- Closes the hole through which balls are fed into a steering bearing. It must come out again for service.
- All radii are from the steering axis. The hole is radial, 13 mm across, and runs from the ball race to the fixed ring's outer face at 135.
- The balls are 12 mm, on a radius of 111, and must roll past without touching the plug hard. The ring's inner land is at 112.
- A 4 mm hole parallel to the steering axis crosses the feed hole at radius 122.5.
- Greased inside, dusty outside; the plug may not stand out of the ring's outer face.
- 2,000 a year.

The plug only has to fill the hole and keep out of the balls' way, so plain C45 turned from bar is enough.

It is 12.97 across in the 13 mm hole and 21 long, from radius 113.5 to 134.5. That leaves it 0.5 below the ring's outer face.

A groove of radius 6 crosses the inner end, along the balls' path. Its floor is at 117.2, and a ball reaches 117.0, so each ball passes the plug unloaded, and the balls on either side carry the load.

A cross hole of 4.02 at radius 122.5 takes a pin, which holds the plug in and keeps its groove in line with the race. With the pin out, nothing is left to grip, so the outer end has an M5 thread 5.5 deep for a puller. It stops 4.5 short of the pin hole.

CAD program (CadQuery, mm):

```python
"""Filler plug. Its groove stands back from the race, so that the balls pass it unloaded."""

import cadquery as cq

lead_in = 0.5
race_d = 222
ball_d = 12
filler_d = 13
filler_from = 113.5
filler_to = 134.5
filler_pin_r = 122.5
filler_pin_d = 4
plug_groove_r = race_d / 2 + 0.2
puller_thread, puller_depth = 5, 5.5  # in the plug's outer end


def plug_outline():
    radius = filler_d / 2 - 0.015
    return [(0, filler_from), (radius - 0.2, filler_from), (radius, filler_from + 0.2), (radius, filler_to - lead_in), (radius - lead_in, filler_to), (0, filler_to)]


groove = cq.Workplane("XZ").center(0, plug_groove_r).circle(ball_d / 2).extrude(filler_d, both=True)
pin_hole = cq.Workplane("YZ").center(0, filler_pin_r).circle(filler_pin_d / 2 + 0.01).extrude(filler_d, both=True)

plug = (
    cq.Workplane("XZ")
    .polyline(plug_outline())
    .close()
    .revolve(360, (0, 0, 0), (0, 1, 0))
    .cut(groove)
    .cut(pin_hole)
    .faces(">Z")
    .workplane(origin=(0, 0, filler_to))
    .hole(puller_thread, puller_depth)
)

result = plug
```
